- The light of a drone's rotor tip, seen from below and from the side.
- Datum: the upper face of a round motor plate, z = 0, and the motor's axis.
- The plate is 70 mm in diameter and 3 mm thick, with three M2.5 threads on a 62 mm circle.
- A motor 70 mm in diameter turns below it, from z = -8.5 to -30.5; don't touch it.
- The housing above ends at z = -1 with an outside diameter of 88 mm.
- A ring-shaped lamp board, 83 mm outside and 54 mm inside, lies above the plate and takes the same three screws. Its LEDs hang from its outer rim.
- Rain gets in and must get out.
- Vibration at 40 to 65 Hz; sun.
- 400 a year.

Light has to pass and knocks have to be survived, so the ring is moulded in polycarbonate, 1.5 mm thick throughout. It has to be a UV-stabilised grade, since plain polycarbonate yellows and turns brittle in the sun.

In section it is a flange and a channel. The flange lies on the plate under the lamp board, and three M2.5 screws clamp both. From there the wall goes down round the plate, turns outward at z = -17 and comes up again to z = -1.2, just under the housing. The LEDs hang into this channel, and its floor and outer wall glow downward and sideways. Polycarbonate cracks from a sharp inside corner when it is knocked, so the bend where the flange turns down into the wall has a radius of 0.6 mm inside and 2 mm outside, like those at the channel's floor.

The bore is 73.4 mm at its lower end, which leaves at least 1.5 mm round the turning motor. So wide a bore wouldn't centre the ring, so six small nibs reach in to 0.1 mm from the plate's rim, well above the motor.

A channel that is open at the top collects rain. Round holes of 1.5 mm in its floor would be too small to drain it: surface tension can hold 4 x 0.072 N/m / 1.5 mm = 192 Pa in each, or 20 mm of water, and the brimful channel gives only 15.8 mm, floor included. So the floor has four slots, 3 mm wide and 12 mm long. With an edge of 27.4 mm round 34.1 mm2, each can hold 0.072 N/m x 27.4 mm / 34.1 mm2 = 58 Pa, or 6 mm of water. The floor's thickness is part of that, so up to 4.5 mm can stay in the channel, well below the LEDs. The walls lean by 0.25 mm, so the ring leaves a plain two-part mould.

The part in CadQuery (millimetres):

```python
"""Lamp ring. A channel of clear plastic round the lower motor; z = 0 lies on the motor plate."""

import cadquery as cq

CLEAR = {2.5: 2.9, 3: 3.4, 4: 4.5, 5: 5.5}  # clearance holes, ISO 273
PLATE_Z = 43
PLATE_D = 70
BARREL = [(44, -44), (40, 2), (38, 53)]  # radius, height: an arc
RING_D, RING_BORE, RING_Z, RING_WALL = 88, 73.4, -60, 1.5  # lamp ring
RING_NIBS, RING_DRAIN = 6, (12, 3)  # nibs centre it on the motor plate, and slots drain its channel
LAMP_BORE = 54
LAMP_PCD = 62

out, bore, w, low = RING_D / 2, RING_BORE / 2, RING_WALL, RING_Z + PLATE_Z
rim, lean = BARREL[0][1] + PLATE_Z - 0.2, 0.25

points = [(LAMP_BORE / 2 + 1.5, 0), (bore - lean, 0), (bore, low), (out - lean, low), (out, rim), (out - w, rim), (out - w - lean, low + w), (bore + w, low + w),
          (bore + w - lean, w), (LAMP_BORE / 2 + 1.5, w)]
section = (
    cq.Sketch()
    .polygon(points + points[:1])
    .vertices("<Y").fillet(2)
    .reset()
    .vertices(cq.selectors.BoxSelector((bore, low + w - 0.01, -1), (out, low + w + 0.01, 1))).fillet(0.6)
    .reset()
    .vertices(cq.selectors.NearestToPointSelector((bore - lean, 0, 0))).fillet(0.6)  # the bend from flange to wall, inside
    .reset()
    .vertices(cq.selectors.NearestToPointSelector((bore + w - lean, w, 0))).fillet(2)  # and outside
    .reset()
)
part = cq.Workplane("XZ").placeSketch(section).revolve(360, (0, 0, 0), (0, 1, 0))

nib = (
    cq.Workplane("XZ")
    .polyline([(PLATE_D / 2 + 0.1, 0.2), (PLATE_D / 2 + 0.15, -1.5), (PLATE_D / 2 + 0.9, -2.5), (bore + w / 2, -2.5), (bore + w / 2, 0.2)])  # rooted in the flange
    .close()
    .extrude(w / 2, both=True)
)
for i in range(RING_NIBS):
    part = part.union(nib.rotate((0, 0, 0), (0, 0, 1), i * 360 / RING_NIBS))

holes = (
    cq.Workplane("XY")
    .polarArray(LAMP_PCD / 2, 0, 360, 3)
    .circle(CLEAR[2.5] / 2)
    .extrude(2 * w, both=True)
)
drains = (
    cq.Workplane("XY")
    .workplane(offset=low - 1)
    .polarArray((bore + out) / 2 - lean, 45, 360, 4)  # a little inward, so that the straight slots' ends keep off the outer wall
    .slot2D(*RING_DRAIN, angle=90)
    .extrude(w + 2)
)

result = part.cut(holes).cut(drains)
```
